- **Job:** takes one of the crane's gripping hoses on a scrap grab's rotator and leads the oil into a steel port block.
- **Hose side:** 25S coupling, M33 × 2 port to ISO 9974.
- **Block side:** a flat face with a 50 mm round window, square to the port's axis. The block is weldable structural steel. Its face reaches 43 mm below the window's centre and 51 mm above it.
- **Pressure:** 20 MPa working, 25 MPa peaks, 70 L/min.
- **Surroundings:** outdoors, with knocks from scrap. The joint to the block must never weep.
- **Number:** 60 a year, two on each grab.

The boss has to centre itself on the window, seal for good and give the coupling a full thread. I turn it from S355 bar, which welds to the block.

A spigot of 49.6 mm, 2 mm long, finds the 50 mm window. Behind it the outside opens as a cone from 52 to 78 mm over 10 mm, and this groove is welded full. At 25 MPa the oil pushes with 53 kN on the 52 mm root circle. The filled groove grips the block's face from 52 to 78 mm, 2,655 mm², so that is 20 MPa.

The 78 mm outside leaves 4 mm to the block's lower edge. The boss stands 42 mm out. The thread takes the outer 26 mm, and a 42 mm chamber behind it gives the threading tool room to run out. With the groove filled, the hoop stress at the chamber is about 45 MPa.

The part in build123d (millimetres):

```python
"""Port boss."""

from build123d import *

def stepped(start, steps, edge=1.0, bore=False):
    """A turned contour as (diameter, z), from steps (diameter, z of its end); outer corners are chamfered.
    A step may add the length and depth of a taper that takes the place of its last chamfer."""
    way, points = (1 if bore else -1), []
    for i, (d, end, *taper) in enumerate(steps):
        before, after = (way * (steps[j][0] - d) if 0 <= j < len(steps) else 9 for j in (i - 1, i + 1))
        first, last = (min(edge, max(step, 0) / 2) for step in (before, after))
        run, last = taper or (last, last)
        points += [(d + way * 2 * first, start)] * (first > 0) + [(d, start + first), (d, end - run)]
        points += [(d + way * 2 * last, end)] * (last > 0)
        start = end
    return [p for i, p in enumerate(points) if i == 0 or p != points[i - 1]]


def half_section(outside, inside=(), grooves=()):
    """The sketch that is revolved to a turned piece."""
    inside = inside or [(0, outside[0][1]), (0, outside[-1][1])]
    with BuildSketch(Plane.XZ) as section:
        Polygon(*[(d / 2, z) for d, z in [*outside, *reversed(inside)]], align=None)
        for g in grooves:
            with Locations((min(g.mouth, g.bottom) / 2, g.start)):
                Rectangle(abs(g.mouth - g.bottom) / 2, g.width, align=Align.MIN, mode=Mode.SUBTRACT)
    return section.sketch


WELD_GAP = 0.4  # on the diameter, where a cut hole slips over a round piece
ROOT_LAND = 1
PORT_BOSS_D = 78
PORT_BOSS_LENGTH = 42
WINDOW_D, PORT_SPIGOT, PORT_WELD = 50, 2, 10  # a boss's groove is welded full, down to its spigot; it is drawn unfilled
PORT_THREAD = 33
PORT_CHAMBER = 16
PORT_BOSS_OUTSIDE = [(WINDOW_D - WELD_GAP, -PORT_SPIGOT), (WINDOW_D - WELD_GAP, 0), (WINDOW_D + 2 * ROOT_LAND, 0), *stepped(PORT_WELD, [(PORT_BOSS_D, PORT_BOSS_LENGTH, 2, 2)], 0)]
PORT_BOSS_INSIDE = stepped(-PORT_SPIGOT, [(42, PORT_CHAMBER), (PORT_THREAD, PORT_BOSS_LENGTH)], bore=True)

with BuildPart() as boss:
    revolve(half_section(PORT_BOSS_OUTSIDE, PORT_BOSS_INSIDE), Axis.Z)

result = boss.part
```
